This part carries a robot's pointer tool. It slips over a round adapter on the robot's tool plate, and the tool's neck is fixed in its other end.

The tool plate's face is zero. The adapter is 67.95 mm in diameter and 30 mm long. It has four M5 threads, a quarter turn apart, at 20 mm. In line with one of them, a 4 mm dowel stands 3.2 mm out at 5 mm. The neck's end is 54.09 mm in diameter and reaches from 130 to 160 mm, where its shoulder stops.

A 100 N knock on the pointer's tip bends the sleeve with 51 N m at the screws and twists it with 17 N m. After removal the tool must go back in the same turn and at the same depth, or every taught path is lost. Keep it under 85 mm diameter. We make 1,000 a year, for indoor use.

Coming back to the same place decides the bore. Its first 30 mm are 68 mm wide and slide over the adapter; there it steps to 64 mm, and this shoulder stops on the adapter's end. An open slot 4.02 mm wide fits over the dowel and sets the turn. The dowel can also bear the twist: 17,400 / 34 = 512 N, or about 40 N/mm² averaged over the dowel's diameter.

Four 5.5 mm holes at 20 mm let the screws through, so they only hold the sleeve on and do not position it.

From 110 to 160 mm the bore is 54 mm, which grips the neck by a press of 0.09 mm over 30 mm. The outside is 75 mm throughout. That leaves a wall of 3.5 mm at the adapter and 10.5 mm round the press.

It is turned from 6061-T6 tube, which saves boring out a solid bar, then cross-drilled, slotted with an end mill and painted. The bore and the slot are masked, as paint would take up their play of 0.05 and 0.02 mm. The front edge is rounded by 7 mm, the rear by 2.

The model, in CadQuery:

```python
"""Tool sleeve."""

import cadquery as cq

LEAD_IN = 0.5
CLEAR = {3: 3.4, 4: 4.5, 5: 5.5, 6: 6.6, 8: 9, 10: 11}

SLEEVE_D, SLEEVE_BORE, SLEEVE_LENGTH, SLEEVE_SCREWS = 75, 68, 160, 20
ADAPTER_LENGTH, SLEEVE_KEY = 30, 5  # the sleeve's shoulder stops on the adapter, and its slot takes a dowel
NECK_SEAT = 54

outer = SLEEVE_D / 2
bore = SLEEVE_BORE / 2
relief = (SLEEVE_BORE - 4) / 2
neck = NECK_SEAT / 2

# turned body
sleeve = (
    cq.Workplane("XZ")
    .moveTo(bore + LEAD_IN, 0)
    .lineTo(outer - 2, 0)
    .tangentArcPoint((outer, 2), relative=False)
    .lineTo(outer, SLEEVE_LENGTH - 7)
    .tangentArcPoint((outer - 7, SLEEVE_LENGTH), relative=False)
    .lineTo(neck + LEAD_IN, SLEEVE_LENGTH)
    .lineTo(neck, SLEEVE_LENGTH - LEAD_IN)
    .lineTo(neck, 110 + LEAD_IN)
    .lineTo(neck + LEAD_IN, 110)
    .lineTo(relief, 110)
    .lineTo(relief, ADAPTER_LENGTH + LEAD_IN)
    .lineTo(relief + LEAD_IN, ADAPTER_LENGTH)
    .lineTo(bore, ADAPTER_LENGTH)
    .lineTo(bore, LEAD_IN)
    .close()
    .revolve(360, (0, 0, 0), (0, 1, 0))
)

# screw holes, straight through both walls
for plane in ("YZ", "XZ"):
    drill = (
        cq.Workplane(plane, origin=(0, 0, SLEEVE_SCREWS))
        .circle(CLEAR[5] / 2)
        .extrude(SLEEVE_D, both=True)
    )
    sleeve = sleeve.cut(drill)

# dowel slot, open at the bottom end
slot = (
    cq.Workplane("XZ", origin=(0, -SLEEVE_D / 2 + 4, 0))
    .center(0, SLEEVE_KEY / 2)
    .rect(2 * 2.01, SLEEVE_KEY + 6)
    .extrude(4)
    .edges("|Y")
    .fillet(1.8)
)

result = sleeve.cut(slot)
```
